Behind the 1 mm front sheet of an oven cabinet, this part holds the screws of the door latch's keeper and spreads the latch's pull over the sheet.

Requirements, with heights from the middle between the two screws:

- Two M5 screws, 15 mm above and below the datum, on one vertical line.
- The latch pulls the keeper straight out of the cabinet, 46.5 mm above the datum.
- Springs in the door push with up to 185 N, 257 mm from the hinge pins. The latch is 481 mm from them, so it takes 185 x 257 / 481 = 99 N.
- Room behind the sheet: 21 mm to either side of the screws' line, between a partition's flange and the chamber's insulation.
- The sheet mustn't bulge visibly each time the door is latched.
- Dry interior, warm from the chamber.
- One per oven, 1,000 a year.

The latch pulls 46.5 mm above the screws, so it tries to bend the front sheet as well as to draw it out. A flat strip of 5 mm S235, welded behind, takes both. Width for width it is 5³ = 125 times as stiff as the 1 mm sheet, and it gives each M5 screw six turns of thread.

The strip is 160 mm long, and its middle lies at the height of the pull, not of the screws. It therefore reaches 80 mm above and below the pull, and the load spreads evenly into the sheet.

It is 18 mm wide. Beside a screw hole 13 mm remain, and the moment of 99 x 46.5 = 4,600 N·mm gives 4,600 / (13 x 5² / 6) = 85 MPa, against a yield strength of 235. That width also leaves 12 mm free on each side.

It is cut by laser with R2 corners, tapped, and coated with the cabinet.

The model, in CadQuery:

```python
"""Keeper strip. Takes the keeper's screws, and spreads the latch's pull along the front frame."""

import cadquery as cq

CORNER_R = 2
SCREW_PAIR = (-15, 15)
BACKING_W = 18
BACKING_T = 5
CAM_REACH = 45
KEEPER_EDGE = -30
KEEPER_SCREW_Z = -84
KEEPER_STRIP_L, KEEPER_STRIP_Z = 160, (KEEPER_EDGE - CAM_REACH) / 2  # its middle lies behind the cam's pull

strip = (
    cq.Workplane("XY")
    .center(0, KEEPER_STRIP_Z - KEEPER_SCREW_Z)
    .rect(BACKING_W, KEEPER_STRIP_L)
    .extrude(BACKING_T)
    .edges("|Z")
    .fillet(CORNER_R)
)
holes = (
    cq.Workplane("XY")
    .pushPoints([(0, y) for y in SCREW_PAIR])
    .circle(5 / 2)  # tapped M5
    .extrude(BACKING_T)
)

result = strip.cut(holes)
```
